Front block of a hot-plug drive tray; it carries hinge, latch and lamps. 500,000 a year, UL 94 V-0. Millimetres from the middle of the closed lever's face: x right, y rearward, z up.
- Height: z ±7.2. Drive starts at y 16.
- Steel cross bar, 0.58 thick with its shield, at y 14; 0.5 flanges lie over and under, flush, from y 5.2. Holes: 3.25 at x -29, z ±3.6; 2.25 at x 22.2, z ±4.2.
- Lever: back at y 2.8; upright 2 mm pin at x -30.8, y 6.3, its top 1.4 knurled to 2.2 to hold in the upper ear; hub 10.9 high; stops at 55° open. Pin load 155 N, fore and aft. Right of x 1.6 its ribs reach y 4.1, z ±6. Its hook, z ±2.2, swings back through a window in the cross bar, left of x -31.4.
- Lever's tongue: x 18.6 to 21.7, z ±2.2; it may arrive off-centre.
- Latch: x 23.5 to 33.4, z ±4.9, with a nose on to x 20.6, z ±2.2; slides 1.8 right. Its 4 mm spring lies at y 8.5 and ends at x 35.8.
- Button: 8.8 x 9.8 at x 28.7, stroke 2.4; keys 4 wide at x 30.1, z ±5.45, keep it in.
- Light rods: 2.8 at x 10.2, four of 2.1 at ±2.7 around it. Their plate and the lamps' board fill x 3.5 to 20.7, z ±5.4, from y 5.3 back to the cross bar.
- Air: x -25 to 2; also out through five slots of 2.6 x 2 in each flange, at y 11.3, x -24 to -3.4, between the shield's spring fingers.
- Right end: two side fingers of the shield, z 2.1 to 5.1 above and below the middle, outside x 37.1 and from y 4.8 back; the right rail's nose, x 36.9 to 38.1, with a tongue z ±1.6 from y 6.3 and a strip z 5.3 to 7.2 from y 10.4.

Hinge, slides, ducts and light holes in one piece call for an injection moulding, in PC-ABS V0. The front, with the fork and the air duct, comes from the cavity and the rear pockets from the core, with 0.5° of draft; slides form top, bottom and pin holes.

The pin sits in a fork whose ears leave about 11.1 for the hub. The rear wall of the fork stops the open lever. When the lever pulls forward, the block wants to leave the cross bar, so two 3 mm pegs stand right behind the hinge: 155 N / 14.1 mm² = 11 MPa. Their roots are rounded. Two 2 mm pegs hold the right end. All four are heat-staked behind the shield, with heads 0.9 high that stay clear of the drive.

The tongue's opening is a funnel, 1 mm wider above and below at its mouth. Each light rod has its own hole, so the black plastic keeps the colours apart. Latch and button run in pockets with 0.1 to 0.2 of play.

The part in FreeCAD (millimetres):

```python
"""Bezel."""

import math

import FreeCAD as App
import Part
from FreeCAD import Vector

HALF_H, EDGE, ROOT_R, DRAFT = 7.2, 0.4, 0.3, 0.5
SHEET, BACK = 0.5, 14
FLANGE_X = (-34.5, 35.2)
FLANGE_Y = 5.2
FLANGE = [(FLANGE_X[0], BACK + SHEET), (FLANGE_X[0], 12.8), (-28, 7.4), (-28, FLANGE_Y), (FLANGE_X[1], FLANGE_Y), (FLANGE_X[1], BACK + SHEET)]  # its slanted end stiffens the corner
GAP_Y, GAP_SIZE = 11.3, (2.6, 2)
HOOK_WINDOW = 2.5
HOOK_WINDOW_X = -31.4
VENT_X = [-23.1 + 4.6 * i for i in range(6)]
VENT_SIZE = (4, 3)
PEGS = {3: [(-29, -3.6), (-29, 3.6)], 2: [(22.2, -4.2), (22.2, 4.2)]}  # by diameter: the stout pair behind the hinge takes the lever's pull
PEG_PLAY, HEAD_SPREAD, HEAD_H = 0.25, 1.6, 0.9
FOIL = 0.08
ROW_X = 1.75
PITCH = 5.15
FINGERS = [ROW_X + (i - 5.5) * PITCH for i in range(12)]
GAPS = [x + PITCH / 2 for x in FINGERS[:-1]]
DUCT_GAPS = GAPS[:5]
RAIL_MID = 36.9
RAIL_OUT = 38.1
SEAM_Y = 10.3
STRIP_Z = 5.3
PIVOT, OPEN, EAR_R = (-30.8, 6.3), 55, 4.1
PIN_HOLE = 2.1
LEVER_T = 2.8
WAIST_X = (-23.2, 1.6)
SHANK_Y = (5.2, 7.7)
SHOULDER_X = -36.4
LENS_X = 10.2
LENS_PLAY = 0.1
CENTRE_R = 1.4
SPINE_Z, SPINE_Y = (4.6, 6), 4.1
CATCH_X = 20.4
CATCH_H = 2.2
CATCH_T = 1.8
CATCH_LEAD = 1
FRONT, BLOCK_X, ROOM_H, SIDE_Y = LEVER_T + 0.1, 22.2, 5.55, 3.4
STOP_Y, HINGE_WALL, BUTT_X = 9.4, 12.4, -35.4
BUTTON_X = 28.7
BUTTON_W = 8.8
BUTTON_H = 4.9
PLAY = 0.15
KEY_X = 30.1
KEY_Y = 1.1
KEY_W = 4
KEY_Z = 5.45
POCKET_X, FACE_T, FLOOR, BOARD_ROOM, GUIDE_Y = (23.4, 35.75), 2, 3.5, (3.2, 21), 5.3
WEB_X = (23.5, 24.9)
SPRING_Y = 8.5
SPRING_D = 4
LAMP = 2.7
ROD_R = 1.05
RING_LAMPS = [(LAMP, LAMP), (-LAMP, LAMP), (-LAMP, -LAMP), (LAMP, -LAMP)]
ALONG_Y = Vector(0, 1, 0)


def block(x, y, z):
    """A box between two values on each axis."""
    size = [abs(b - a) for a, b in (x, y, z)]
    return Part.makeBox(*size, Vector(min(x), min(y), min(z)))


def prism(points, path):
    """A polygon extruded along a vector."""
    return Part.Face(Part.makePolygon([*points, points[0]])).extrude(path)


def outline(x, half_height, radius, y):
    """A rectangle with round corners, at depth y."""
    left, right, top = x[0] + radius, x[1] - radius, half_height - radius
    arcs = []
    for cx, cz, start in ((right, top, 0), (left, top, 90), (left, -top, 180), (right, -top, 270)):
        angles = [math.radians(start + a) for a in (0, 45, 90)]
        arcs.append(Part.Arc(*[Vector(cx + radius * math.cos(a), y, cz + radius * math.sin(a)) for a in angles]))
    edges = []
    for arc, following in zip(arcs, arcs[1:] + arcs[:1]):
        edges += [arc.toShape(), Part.LineSegment(arc.EndPoint, following.StartPoint).toShape()]
    return Part.Wire(edges)


def pocket(x, half_height, floor, mouth):
    """A drafted pocket along y, from its floor to its mouth."""
    grow = abs(mouth - floor) * math.tan(math.radians(DRAFT))
    bottom = outline(x, half_height, ROOT_R, floor)
    top = outline((x[0] - grow, x[1] + grow), half_height + grow, ROOT_R + grow, mouth)
    return Part.makeLoft([bottom, top], True, True)


staked = True

ear_x, seat, way = PIVOT[0] - EAR_R, HALF_H - SHEET - 0.05, CATCH_H + 0.2
ear_end = PIVOT[0] + math.sqrt(EAR_R**2 - (PIVOT[1] - FRONT) ** 2)
profile = [
    Vector(x, y, -HALF_H)
    for x, y in (
        (ear_end, FRONT),
        (BLOCK_X, FRONT),
        (BLOCK_X, 0),
        (RAIL_OUT, 0),
        (RAIL_OUT, KEY_Y),
        (RAIL_OUT - 0.15, BACK),
        (BUTT_X, BACK),
        (ear_x, PIVOT[1]),
    )
]
ear = Part.Arc(profile[-1], Vector(PIVOT[0], PIVOT[1] - EAR_R, -HALF_H), profile[0])
bezel = Part.Face(Part.Wire(Part.makePolygon(profile).Edges + [ear.toShape()])).extrude(Vector(0, 0, 2 * HALF_H))
bezel = bezel.makeChamfer(EDGE, [e for e in bezel.Edges if e.BoundBox.YMax < 0.01])

# Seats of the cross bar's flanges, of the side fingers and of the right rail's nose
flange = Part.Face(Part.makePolygon([Vector(x, y, seat) for x, y in FLANGE + FLANGE[:1]]))
flange_seat = flange.makeOffset2D(0.2, join=2).extrude(Vector(0, 0, 2 * (HALF_H - seat)))
bezel = bezel.cut(flange_seat).cut(flange_seat.mirror(Vector(0, 0, 0), Vector(0, 0, 1)))
for z in (seat, -seat):
    corners = [(BACK + SHEET, z), (BACK, z + SHEET), (BACK - SHEET, z), (BACK, z - SHEET)]
    bezel = bezel.cut(
        prism(
            [Vector(FLANGE_X[0] - 0.2, y, z) for y, z in corners],
            Vector(FLANGE_X[1] - FLANGE_X[0] + 0.4, 0, 0),
        )
    )
side_grow = (BACK - SIDE_Y) * math.tan(math.radians(DRAFT))
sections = []
for y, grow in ((SIDE_Y, 0), (BACK, side_grow)):
    left, right = RAIL_MID - grow, RAIL_MID + 3 + grow
    low, high = STRIP_Z - 3 * HALF_H - grow, STRIP_Z + grow
    corners = [(left, low), (right, low), (right, high), (left, high), (left, low)]
    sections.append(Part.makePolygon([Vector(x, y, z) for x, z in corners]))
bezel = bezel.cut(Part.makeLoft(sections, True, True))
bezel = bezel.cut(block((RAIL_MID - 0.1, RAIL_OUT), (SEAM_Y, BACK), (0, HALF_H)))

# Fork and air duct; the rear wall carries the stop of the open lever
bezel = bezel.cut(pocket((ear_x - 1, BOARD_ROOM[0] - 1.2), ROOM_H, BACK, 0))
open_lever = block(
    (SHOULDER_X - 0.5, PIVOT[0]), (SHANK_Y[1] - 8, SHANK_Y[1]), (-HALF_H, HALF_H)
).rotated(Vector(*PIVOT, 0), Vector(0, 0, 1), -OPEN)
wall = [(ear_x, PIVOT[1]), (-32, STOP_Y), (-30, STOP_Y), (-28, HINGE_WALL), (BOARD_ROOM[0], HINGE_WALL), (BOARD_ROOM[0], BACK), (BUTT_X, BACK)]
rear_wall = prism(
    [Vector(x, y, -ROOM_H - 0.2) for x, y in wall], Vector(0, 0, 2 * (ROOM_H + 0.2))
).cut(open_lever)
bezel = bezel.fuse(rear_wall).removeSplitter()
bezel = bezel.cut(pocket((BUTT_X - 1, HOOK_WINDOW_X), HOOK_WINDOW, BACK, PIVOT[1]))
for x in ((VENT_X[0] - VENT_SIZE[0] / 2, VENT_X[2] + 1.8), (VENT_X[3] - 1.8, VENT_X[5] + VENT_SIZE[0] / 2)):
    bezel = bezel.cut(block(x, (HINGE_WALL, BACK), (-5.2, 5.2)))
# air also leaves between the fingers, over and under the drive
for x in DUCT_GAPS:
    gap = Part.makeBox(*GAP_SIZE, 2 * HALF_H, Vector(x - GAP_SIZE[0] / 2, GAP_Y - GAP_SIZE[1] / 2, -HALF_H))
    bezel = bezel.cut(gap.makeFillet(ROOT_R, [e for e in gap.Edges if e.Length > 2 * HALF_H - 0.01]))
bezel = bezel.cut(Part.makeCylinder(PIN_HOLE / 2, 2 * HALF_H, Vector(*PIVOT, -HALF_H)))

# Room for the lever's ribs in front, and for light guide and board behind
bezel = bezel.cut(pocket((WAIST_X[1], CATCH_X), SPINE_Z[1] + 0.3, SPINE_Y + 0.1, FRONT))
bezel = bezel.cut(pocket(BOARD_ROOM, ROOM_H, GUIDE_Y, BACK))
for x, z, r in [(0, 0, CENTRE_R)] + [(x, z, ROD_R) for x, z in RING_LAMPS]:
    bezel = bezel.cut(
        Part.makeCylinder(r + LENS_PLAY, GUIDE_Y - FRONT, Vector(LENS_X + x, FRONT, z), ALONG_Y)
    )

# Funnel for the lever's tongue, ways of the latch and the button, and the spring's cradle
funnel = [(FRONT, -way - CATCH_LEAD), (GUIDE_Y, -way), (GUIDE_Y, way), (FRONT, way + CATCH_LEAD)]
bezel = bezel.cut(
    prism([Vector(BLOCK_X, y, z) for y, z in funnel], Vector(CATCH_X - CATCH_T - 0.4 - BLOCK_X, 0, 0))
)
bezel = bezel.cut(pocket(POCKET_X, BUTTON_H + PLAY, FACE_T, BACK))
bezel = bezel.fuse(block((POCKET_X[0] - 0.1, BUTTON_X), (FACE_T, FLOOR), (-CATCH_H, CATCH_H)))
bezel = bezel.cut(pocket((CATCH_X, WEB_X[1]), way, FLOOR, BACK))
bezel = bezel.cut(pocket((KEY_X - KEY_W / 2 - PLAY, KEY_X + KEY_W / 2 + PLAY), KEY_Z + PLAY, KEY_Y, BACK))
button_x = (BUTTON_X - BUTTON_W / 2 - PLAY, BUTTON_X + BUTTON_W / 2 + PLAY)
bezel = bezel.cut(Part.Face(outline(button_x, BUTTON_H + PLAY, 0.7, 0)).extrude(Vector(0, FLOOR, 0)))
cradle_x = POCKET_X[1] + 0.2
spring_r = SPRING_D / 2 + 0.1
spring = Part.makeCylinder(spring_r, 1, Vector(cradle_x - 1, SPRING_Y, 0), Vector(1, 0, 0)).fuse(
    block((cradle_x - 1, cradle_x), (SPRING_Y, SPRING_Y + 4), (-spring_r, spring_r))
)
sides = [(FACE_T, -3.3), (SPRING_Y + 2, -3.2), (SPRING_Y + 2, 3.2), (FACE_T, 3.3)]
cradle = prism([Vector(cradle_x, y, z) for y, z in sides], Vector(-1, 0, 0)).cut(spring)
bezel = bezel.fuse(cradle).removeSplitter()

# Pegs, heat-staked behind the shield
for d, places in PEGS.items():
    length = SHEET + FOIL + HEAD_H * (1 if staked else HEAD_SPREAD**2)
    for x, z in places:
        bezel = bezel.fuse(Part.makeCylinder(d / 2, length, Vector(x, BACK, z), ALONG_Y))
    if d == max(PEGS):
        bezel = bezel.removeSplitter()
        roots = [
            e
            for e in bezel.Edges
            if isinstance(e.Curve, Part.Circle)
            and abs(e.CenterOfMass.y - BACK) < 0.01
            and abs(e.Curve.Radius - d / 2) < 0.01
        ]
        bezel = bezel.makeFillet(PEG_PLAY, roots)
    if staked:
        for x, z in places:
            bezel = bezel.fuse(
                Part.makeCylinder(HEAD_SPREAD * d / 2, HEAD_H, Vector(x, BACK + SHEET + FOIL, z), ALONG_Y)
            )

result = bezel.removeSplitter()
Part.show(result)
```
